A motor shaft with a worm on it pushes endways against the closed tip of a thin steel can. A small piece between the two has to take the rubbing. Heights count from the inside floor of the tip.

- The shaft's end is 8 mm across, domed to a radius of 25, and must meet the piece at 5.2.
- The tip's bore is 7.04 across up to 2.1, then widens at 30° to the axis.
- A bearing bush with an 8 mm bore closes the space at 6.0. The piece must not escape through that bore when the shaft is out.
- Load 240 N at 2,100 rpm in short runs, 800 N at a stall.
- A dab of grease at assembly, none later.
- 50,000 a year.

A domed steel end turning under 240 N presses at just under 1,000 MPa in the middle of its contact, taking solid steel on both sides. That calls for a hard face, so the pad is sintered steel, hardened and ground on top. Pressing gives the two-level shape without turning, which pays at this volume. Wear of the face is to be tested.

The head is 8.5 mm across, wider than the bush's 8 mm bore, so it can't fall out. It is 1.5 mm thick, and its lower edge clears the widening wall by about 0.18 mm, which also keeps it centred.

The stem is 5.5 mm across and carries the load straight to the floor: 800 / 23.8 = 34 MPa at a stall. Total height is 5.22 mm. A 0.6 mm fillet joins stem and head.

The model, in build123d:

```python
"""Thrust pad. Stands on the floor of the can's tip; its head is wider than the bush's bore, so it can't fall out.

Here z = 0 is the top of the head, 5.22 above that floor. THRUST_X (the same top) and TIP_END (the tip's outer end) are places along the motor.
"""

from build123d import *

DOWN = (Align.CENTER, Align.CENTER, Align.MAX)
CAN_T = 2.28
TIP_END = -112.5
THRUST_X, THRUST_D, THRUST_T, THRUST_STEM = -105, 8.5, 1.5, 5.5  # thrust pad in the can's tip

with BuildPart() as p:
    Cylinder(THRUST_D / 2, THRUST_T, align=DOWN)
    Cylinder(THRUST_STEM / 2, THRUST_X - TIP_END - CAN_T, align=DOWN)
    fillet(p.edges().filter_by_position(Axis.Z, -THRUST_T - 0.01, -THRUST_T + 0.01).sort_by(SortBy.LENGTH)[0], 0.6)

result = p.part
```
